In a toddler's pounding bench, each peg slides through a hole in a wooden board and has to stay at any height until it is struck. This part provides the grip. The grip must be alike in both directions.

Interfaces, all centred on the hole's axis:

- Peg: 20 mm across, painted beech, with rims rounded to 2.5 mm. 
- Hole: 20.8 mm across.
- Groove in the hole's wall: 34.5 mm across and 4.5 mm wide, at the board's mid thickness. The part goes in through the hole and must stay there under a 90 N pull.

The peg should slide at 20 to 50 N. The part may get wet with saliva and must suit toy rules. If it ever came out, it must not fit a cylinder of 31.7 mm bore. The maker cannot mould, and a special tool must be cheap. 120,000 are needed a year.

The grip has to survive small changes in the peg's size, which calls for something elastic. I choose a flat washer of toy-grade EPDM, 80 Shore A, cut from 6 mm sheet. A steel-rule die cuts bore and rim in one stroke, without a mould. The washer folds to go in.

The outside is 33 mm, too large for the 31.7 mm cylinder in any position. The rim lies about 6 mm behind the hole's wall, where fingers cannot reach. A hooked tool could still drag out a washer of 4 mm sheet, 70 Shore A and 18.6 mm bore at an estimated 50 to 77 N, which misses the brief by 13 to 40 N. The sheet I choose is 1.5 times as thick and about 1.7 times as stiff, and the narrower ring loses some 14%, so the low estimate rises to 50 × 1.5 × 1.7 × 0.86 = 110 N. Pinching the washer to go in takes more force by the same 2.2 times, which pliers should give. Samples must be fitted, and pulled to confirm the hold.

The thicker washer needs a groove 6.5 mm wide instead of 4.5 mm. I ask this of the board's designer, and the washer is drawn to suit.

The bore is 19.3 mm, so the peg stretches it by 3.6%. I estimate a hug of 44 N; at a friction of 0.8 the peg slides at about 35 N. With an 18.6 mm bore this stiffer washer would need over 70 N, well above the 50 N allowed. Each 0.1 mm on the peg or the bore shifts the sliding force by about 5 N, so the two together may stray by 0.3 mm. Other frictions may leave the band, so samples must be tried.

The rubber fills 84% of the space round the peg, which leaves room to stretch. Both faces are alike.

The model, in CadQuery:

```python
"""Friction ring. As cut, before its peg stretches it; the underside is z = 0."""

import cadquery as cq

RING_D = 33  # too large for the 31.7 bore of the EN 71-1 small parts cylinder
RING_BORE, RING_T = 19.3, 6  # in 80 Shore A, to stay in under a 90 N pull; needs a groove 6.5 wide

result = (
    cq.Workplane("XY")
    .circle(RING_D / 2)
    .circle(RING_BORE / 2)
    .extrude(RING_T)
)
```
